- The fixed foot of a turning camera head, on top of an outdoor robot's column.
- Datum: lower face and turning axis; heights in mm.
- Below: a 100 × 134 plate with M8 threads at ±39 and ±56. The whole head comes off by these four bolts, with heads 13 across.
- Inside: a fixed steel spindle, whose flange is 87.9 across and 6 thick. Its underside must lie flush at 0, on a sealing ring. Four M5 × 16 countersunk screws on a 74 circle come up through it.
- Above: a turning hub, 56 across, ends at height 10 with a shaft seal in its end. It has a 78 flange from 28 to 34, where the head's floor begins.
- Load: 150 N down, 199 off the axis, plus the head's weight.
- Rain from all sides must not stand against the seal. The robot also parks on slopes of up to 25 degrees.
- 60 a year.

The load tips the base with 30 N m, so it is one solid piece, milled from 6061. An 88 mm recess from below centres the spindle's flange and leaves it flush. Its four screws have 11 mm deep M5 threads above.

Water is kept out by shape first. The base rises to 31 mm, round the hub's flange, with 2 mm of play in an 82 mm recess. Rain has to climb over that rim and turn down through a 60 mm bore before it meets the seal. Whatever still gets in leaves by four 4.2 mm holes, at the front, the rear and both sides, just above the spindle's flange.

The rear hole alone would serve only on level ground or with the nose up. Its lower edge is at 6.4 mm and its outer end 60 mm behind the axis, so with the nose down by 3 degrees water would stand 6.4 + 83.5 × tan 3° = 10.8 mm high at the front of the seal, which begins at 10. One of the four always lies within 45 degrees of the lowest point, and on 25 degrees the water stays at 6.4 + (28 − 30 × cos 45°) × tan 25° = 9.6 mm or lower, below hub and seal.

The bolts stand outside the body, on ears 6 mm thick. The body's corners are cut off, which leaves about 2 mm beside each 13 mm head, so the head can be removed without opening it.

Milling takes two set-ups, above and below, and the drains are drilled in a jig.

The part in build123d (millimetres):

```python
"""Pan base."""

import math
from build123d import *

COLUMN_TOP = 650
ADAPTER, BASE_EARS, BASE_TOP, BASE_PLAN, BASE_BOLTS = (100, 134, 16), 6, 697, ((48, 32), (24, 60)), (39, 56)
BASE_Z = COLUMN_TOP + ADAPTER[2]
SPINDLE_FLANGE = 88
SPINDLE_PCD = 74
PAN_HUB_D = 56
PAN_HUB_FLANGE = 78
PITCH = {2: 0.4, 3: 0.5, 4: 0.7, 5: 0.8, 6: 1, 8: 1.25, 10: 1.5}
CLEAR = {2: 2.4, 3: 3.4, 4: 4.5, 5: 5.5, 6: 6.6, 8: 9, 10: 11}
UP = (0, 0, 1)
BACK = (0, 1, 0)
ABOVE, BELOW = (Align.CENTER, Align.CENTER, Align.MIN), (Align.CENTER, Align.CENTER, Align.MAX)
FLIP = Rot(180, 0, 0)
SIDES = (1, -1)


def at(origin, z=UP, x=None):
    return Location(Plane(origin, x_dir=x, z_dir=z))


def polar(radius, angle):
    return radius * math.cos(math.radians(angle)), radius * math.sin(math.radians(angle))


def circle(d, count, start=0, z=0):
    return [Pos(*polar(d / 2, start + 360 * k / count), z) for k in range(count)]


def corners(x, y, z=0):
    return [Pos(a * x, b * y, z) for a in SIDES for b in SIDES]


def sunk(places, depth):
    return [place * Pos(0, 0, -depth) for place in places]


def behind(places, depth):
    return [place * FLIP for place in sunk(places, depth)]


SPINDLE_SCREWS = behind(circle(SPINDLE_PCD, 4, 45), 0)


def drill(places, d, depth, above=0):
    """Holes that go in against each place's z."""
    with Locations(*sunk(places, -above)):
        Cylinder(d / 2, depth + above, align=BELOW, mode=Mode.SUBTRACT)


def tap(places, d, depth, above=0):
    """Blind threads, each with three pitches of core hole under it."""
    drill(places, d, depth, above)
    drill(places, round(d - PITCH[d], 1), depth + 3 * PITCH[d])


def lead_in(places, d):
    """The chamfer at a bore's mouth."""
    with Locations(*places):
        Cone(d / 2 - 0.1, d / 2 + 0.5, 0.6, align=BELOW, mode=Mode.SUBTRACT)


def outline(points, radius=0):
    area = sum(a[0] * b[1] - a[1] * b[0] for a, b in zip(points, [*points[1:], points[0]]))
    with BuildSketch() as shape:
        Polygon(*(points if area > 0 else points[::-1]), align=None)
        if radius:
            fillet(shape.vertices(), radius)
    return shape.sketch


def both_sides(points):
    return [*points, *[(-x, y) for x, y in points[::-1] if x]]


def block(length, width, start, end, radius=0, place=(0, 0), mode=Mode.ADD):
    """An upright block between two heights."""
    with BuildSketch(Plane.XY.offset(start)) as plan:
        with Locations(place):
            RectangleRounded(length, width, radius) if radius else Rectangle(length, width)
    extrude(plan.sketch, amount=end - start, mode=mode)


def boss(d, start, end, places=((0, 0),), mode=Mode.ADD):
    with Locations(*places), Locations((0, 0, start)):
        Cylinder(d / 2, end - start, align=ABOVE, mode=mode)


height = BASE_TOP - BASE_Z
with BuildPart() as base:
    block(*ADAPTER[:2], 0, BASE_EARS, 4)
    extrude(outline(both_sides([*[(x, -y) for x, y in BASE_PLAN[::-1]], *BASE_PLAN]), 6), amount=height)
    drill(corners(*BASE_BOLTS, BASE_EARS), CLEAR[8], BASE_EARS)
    boss(SPINDLE_FLANGE, 0, BASE_EARS, mode=Mode.SUBTRACT)  # centres the spindle
    lead_in([FLIP], SPINDLE_FLANGE)
    boss(PAN_HUB_D + 4, 0, height, mode=Mode.SUBTRACT)
    boss(PAN_HUB_FLANGE + 4, height - 5, height, mode=Mode.SUBTRACT)
    tap(sunk(SPINDLE_SCREWS, BASE_EARS), 5, 11)
    drains = [Rot(0, 0, turn) * at((0, BASE_PLAN[1][1], BASE_EARS + 2.5), BACK) for turn in (0, 90, 180, 270)]
    drill(drains, 4.2, BASE_PLAN[1][1] - PAN_HUB_D / 2)  # empty the well under the seal, whichever way the robot leans

result = base.part
```
